Chips fall into a conveyor's open inlet between two chains. A sloping rim on each side must keep them off the chain and leave at least 130 mm open in the middle.

With y from the tail, z from the underside and x from the centre:

- The wall's inner face is at x 112, its top at z 135. The tail plate's inner face is at y 3.
- At y 260 the wall's top turns up 32°. There the rim meets the next one, which slopes inwards at 40° and is 47 mm wide at the joint.
- Sheet covers the inlet as far as y 158.
- Returning blades, 188 wide, reach z 95.5. At the tail they swing at radius 47 about y 53, z 51.2. Near y 275 their chain turns up 32° at radius 120.

Chips arrive at 25 litres an hour with 40 l/min of coolant; the load is slight. With two in each conveyor, that makes 600 a year.

The rim should reach in as far as the blades allow. It continues the next rim's 40° slope and is 54 mm wide, which leaves 139 mm open. Its lower edge is then at z 98.8, about 3 mm above the returning blades.

Two places need more room:

- At the tail the blades swing up to 51.2 + 47 = z 98.2. The full width would leave only about half a millimetre, so the rim is only 47 wide as far as y 125, which leaves 5. It widens again by y 145, still under the sheet that covers the inlet, so no chip finds the gap.
- At the bend the chain cuts the corner by 120/cos 16° − 120 = 4.8 mm, more than the 3 mm there is. The edge curves back to 47 towards the joint.

The load is slight, so 2 mm S235 will do. The piece is flat and laser-cut; turned over, the same blank fits the opposite wall. It has no holes: no screw needs one, and a 5.5 mm hole at x 102 would lie right over the chain, so small chips could fall through onto it.

The part in FreeCAD (millimetres):

```python
"""Level rim, drawn flat, as for the wall at x 112: X runs along the conveyor from y 260, Y down the slope from the wall, and Z up from the middle of the sheet.
It is narrower under the sheet that covers the inlet, where the blades swing round the tail."""

from math import atan2, cos, hypot, radians, sin, tan

import FreeCAD as App
import Part
from FreeCAD import Vector

WALL, SHEET = 3, 2
TOP_BEND_Y, TOP_ANGLE = 260, 32
RIM_ANGLE = 40
RIM_WIDTH = 54
RIM_EASE, RIM_EASE_LENGTH = 7, 28
RIM_TAPER = (125, 145)  # under the sheet that covers the inlet, where it widens from the tail


def mitre(angle):
    """How far a corner of that angle shifts along its legs for each millimetre of offset."""
    return tan(radians(angle / 2))


def rim(way, outline):
    """A strip that slopes inward over a chain. At the mitre its edge is eased, where the blades rise through the bend."""
    eased = RIM_WIDTH - RIM_EASE
    tip = Vector(-way * eased * sin(radians(RIM_ANGLE)) * mitre(TOP_ANGLE), eased, 0)
    start = Vector(way * RIM_EASE_LENGTH, RIM_WIDTH, 0)
    points = [tip, Vector(0, 0, 0)] + [Vector(x, y, 0) for x, y in outline] + [start]

    # the arc leaves the straight edge tangentially and ends at the tip
    run = abs(tip.x - start.x)
    radius = hypot(run, RIM_EASE) ** 2 / (2 * RIM_EASE)
    half = atan2(RIM_EASE, run)
    middle = start + Vector(-way * radius * sin(half), -radius * (1 - cos(half)), 0)
    arc = Part.Arc(start, middle, tip).toShape()
    return Part.Face(Part.Wire(Part.makePolygon(points).Edges + [arc]))


edge = zip((WALL, WALL, *RIM_TAPER), (0, RIM_WIDTH - RIM_EASE, RIM_WIDTH - RIM_EASE, RIM_WIDTH))
profile = rim(-1, [(y - TOP_BEND_Y, width) for y, width in edge])
part = profile.translated(Vector(0, 0, -SHEET / 2)).extrude(Vector(0, 0, SHEET))

result = part
Part.show(result)
```
